- Reduction disc for a robot arm's joint: 49:1, two discs side by side sharing the load.
- Datum: the disc's own axis, which circles the joint's axis at 0.25 mm.
- Outside: 50 needle rollers, 1.5 across, which turn in fixed beds on a circle of radius 20 about the joint's axis.
- Inside: a hardened bearing race, 16.62 outside, must be fixed in the disc.
- Output: eight hardened pins, 6 across, on a circle of radius 12.5 about the joint's axis, evenly spaced.
- Axial room 6.9 for each disc.
- Torque per disc 29.5 N m rated, 39 peak; about 330 turns of the eccentric a minute at that torque, up to 530 at less, in grease.
- Little backlash: the arm is more than 800 long.
- 720 a year; the shop has good mills but no profile grinder.

The lobes carry rolling contact at an estimated 1,590 MPa, so they must be fully hard, and accurate to microns for low backlash. Hardening after cutting would move them, and we can't grind the form. So I start from hardened shafting, 40 mm across, and hard-mill it in one holding: bore, pin holes and lobes share one setting.

The ratio fixes 49 lobes. They reach a radius of 19.5 mm and their roots lie 1 mm under the bar's skin, still in its hard layer. The profile is cut for slightly thicker needles on a slightly wider circle, which leaves 0.003 mm at the tips and 0.007 on the flanks.

The pin holes measure 6 + 2 × 0.25 + 0.03 = 6.53 mm. The busiest pin presses with 4 × 29.5 / (8 × 0.0125) = 1,180 N, about 420 MPa, which the softer core bears. The bore of 16.6 grips the race. A thickness of 6.8 mm leaves 0.1 of float.

The part in build123d (millimetres):

```python
"""Cycloid disc. At the rated torque the flanks see 1500 MPa with even sharing and 1590 with their play, and the pin holes in the soft core 420.
The lobes lie within 1 of the skin of hardened shafting, at 60 HRC, so no quench moves them once they are cut; they are hard-milled for want of a form grinder"""

from math import cos, hypot, pi, radians, sin
from build123d import *

LOBES = 49
PIN_CIRCLE_R = 20
NEEDLE_D = 1.5
THROW = 0.25
LOBE_OFFSET, LOBE_SHIFT = 0.02, 0.017  # the lobes are cut for needles thicker by the first a side, on a circle wider by the second: this leaves 0.003 at the tips and 0.007 on the flanks
DISC_T = 6.8
DISC_BORE = 16.6
OUTPUT_PINS = 8
OUTPUT_PIN_D = 6
OUTPUT_PIN_R = 12.5
DOWN = (Align.CENTER, Align.CENTER, Align.MAX)
CUT = Mode.SUBTRACT
CENTRE = [(0, 0)]


def polar(r, angle, about=(0, 0)):
    return about[0] + r * cos(radians(angle)), about[1] + r * sin(radians(angle))


def ring_of(r, count, start=0):
    return [polar(r, start + 360 * k / count) for k in range(count)]


def top(z):
    return Plane.XY.offset(z)


def arc_through(points):
    return Edge.make_three_point_arc(*points)


def holes(face, points, d, depth):
    with Locations(face), Locations(*points):
        Cylinder(d / 2, depth, align=DOWN, mode=CUT)


PIN_SPOTS = ring_of(OUTPUT_PIN_R, OUTPUT_PINS, 180 / OUTPUT_PINS)


def lobe_point(turn):
    """A point of the cycloid, at so many lobes round the disc."""
    t, n, r = 2 * pi * turn / LOBES, LOBES + 1, PIN_CIRCLE_R + LOBE_SHIFT
    x, y = r * cos(t) - THROW * cos(n * t), r * sin(t) - THROW * sin(n * t)
    nx, ny = r * cos(t) - THROW * n * cos(n * t), r * sin(t) - THROW * n * sin(n * t)
    back = (NEEDLE_D / 2 + LOBE_OFFSET) / hypot(nx, ny)
    return x - nx * back, y - ny * back


LOBE_ARCS = [(-0.07, 0, 0.07), (0.07, 0.115, 0.16), (0.16, 0.5, 0.84), (0.84, 0.885, 0.93)]
WINDOW_FOR_PIN = OUTPUT_PIN_D + 2 * THROW + 0.03

with BuildPart() as disc:
    with BuildSketch():
        with BuildLine():
            add([arc_through(lobe_point(k + s) for s in arc) for k in range(LOBES) for arc in LOBE_ARCS])
        make_face()
    extrude(amount=DISC_T, dir=(0, 0, 1))
    holes(top(DISC_T), CENTRE, DISC_BORE, DISC_T)
    holes(top(DISC_T), PIN_SPOTS, WINDOW_FOR_PIN, DISC_T)

result = disc.part
```
